The cup carries a mower's blade motor and slides up and down to set the cutting height. Datum: the blade's underside, z up, on the motor's axis.

- Motor: 57 mm across, 76 long, 850 g, 80 W; its face is at z 28. Pilot 22 mm, 2 mm high; four M4 threads on a 38 mm circle.
- Shaft seal 22 mm outside, 7 high, under the motor. The blade's boss, 44 mm across, reaches z 10, and its hub z 16.
- Guides: a clamping collar, 75.06 mm bore and 20 high, with a ring seal and a 75.5 mm bore above it. The collar's lower edge is at z 12 with the cup up, z 47 with it down.
- Stops: the bore's top edge at z 89 with the cup down; a washer at z 93 with it up.
- An 8 mm upright sleeve, 47 mm from the axis, must keep it from turning.
- The owner reads the height in 5 mm steps.
- Up to 98 N upward on the blade. Wet grass below. 8,000 a year.

The cup has to be round, smooth and stiff, and the motor's waste heat needs a way out of a closed box. Die-cast A380 does both, with the sliding face and the bore turned in one chucking so that the shaft is centred in the slide. How upright it stands is set by the floor's upper face, which stays as cast: 0.1 mm out of true across the motor's 57 mm leans the shaft by 0.1°.

The outside is 75 mm. It runs down to z 8, well below the motor's floor, because with the cup up the collar grips from z 12. Stopping at the floor, z 24, would leave only the collar's upper 8 mm holding. The skirt also surrounds the boss.

The floor is 4 mm thick, and a short tube under it holds the seal in the same 22 mm bore that centres the motor. Walls taper from 3.8 mm at the floor to 2.4 at the top, which releases the core.

A flange, 96 mm across and 4 mm thick, meets both stops. An 8.4 mm notch in its edge runs on the sleeve. Eight turned rings, 0.2 mm deep and 5 mm apart, show the height at the collar's lower edge.

The model, in build123d:

```python
"""Motor cup."""

import math
from functools import cache
from build123d import *

RIB_DRAFT = 0.6
FLOOR_Z = 92
CUT_HIGH = 60
CUT_LOW = 25
CUP_D, CUP_FOOT, CUP_FLOOR, CUP_FLANGE, CUP_FLANGE_R, CUP_BORE = 75, 8, (24, 28), (89, 93), 48, 22
MOTOR_PCD = 38
GUIDE_R = 47
GUIDE_ANGLE = 145
GUIDE_D = 8
COLLAR_HEIGHT = 20
MARK = (0.5, 0.2)  # a ring on the cup for each 5 mm of cutting height, read at the collar's edge
MARKS = [FLOOR_Z - COLLAR_HEIGHT - height for height in range(CUT_HIGH, CUT_LOW - 1, -5)]


def tan(degrees):
    return math.tan(math.radians(degrees))


def polar(r, degrees):
    return r * math.cos(math.radians(degrees)), r * math.sin(math.radians(degrees))


def outline(points):
    return Wire.make_polygon([Vector(p) for p in points])


def block(x0, x1, y0, y1, tip, root, draft=RIB_DRAFT):
    """A rib or pad of these sizes at its tip, which widens toward its root."""
    (x0, x1), (y0, y1) = sorted((x0, x1)), sorted((y0, y1))
    return Solid.make_loft([outline([(x0 - g, y0 - g, z), (x1 + g, y0 - g, z), (x1 + g, y1 + g, z), (x0 - g, y1 + g, z)])
                            for z, g in ((tip, 0), (root, abs(root - tip) * tan(draft)))], ruled=True)


def motor_screws():
    return [polar(MOTOR_PCD / 2, 90 * k) for k in range(4)]


def cup_body(stock):
    """The motor cup, with this much stock on its sliding face and in its bore."""
    r, (under, floor), (flange, top) = CUP_D / 2, CUP_FLOOR, CUP_FLANGE
    outside = [(r + stock, CUP_FOOT), (r + 3.8 * stock, flange)] if stock else [(r - 0.6, CUP_FOOT), (r, CUP_FOOT + 1.5), (r, flange)]
    seat = CUP_BORE / 2
    bore = [(seat - 3 * stock, floor), (seat - stock, under - 7)] if stock else [(seat, floor), (seat, under - 6.5), (seat + 0.5, under - 7)]
    with BuildPart() as cup:
        with BuildSketch(Plane.XZ) as section:
            Polygon((r - 2.9, CUP_FOOT), *outside, (CUP_FLANGE_R, flange), (CUP_FLANGE_R - 0.2, top), (r - 2.4, top), (r - 3.8, floor), *bore,
                    (CUP_BORE / 2 + 2.8, under - 7), (CUP_BORE / 2 + 3.3, under), (r - 3.7, under), align=None)
            fillet([section.vertices().sort_by_distance(p)[0] for p in ((r - 3.8, floor), (r - 3.7, under), (CUP_BORE / 2 + 3.3, under))], 1)
        revolve(axis=Axis.Z)
        add(block(CUP_FLANGE_R - 3, CUP_FLANGE_R, -6, 6, top, flange, 0.5))  # pad for the gate
        with BuildSketch(Plane.XY.offset(flange)):  # notch that runs on the guide sleeve
            SlotCenterPoint(polar(GUIDE_R + 4, GUIDE_ANGLE), polar(GUIDE_R, GUIDE_ANGLE), GUIDE_D + 0.4)
        extrude(amount=top - flange, taper=-4, mode=Mode.SUBTRACT)
    return cup.part


@cache
def make_motor_cup():
    with BuildPart() as cup:
        add(cup_body(0))
        with BuildSketch(Plane.XZ), Locations(*((CUP_D / 2, z) for z in MARKS)):
            Rectangle(2 * MARK[1], MARK[0])
        revolve(axis=Axis.Z, mode=Mode.SUBTRACT)
        with Locations(*((x, y, CUP_FLOOR[0]) for x, y in motor_screws())):
            Cylinder(2.25, 12, mode=Mode.SUBTRACT)
    return cup.part


result = make_motor_cup()
```
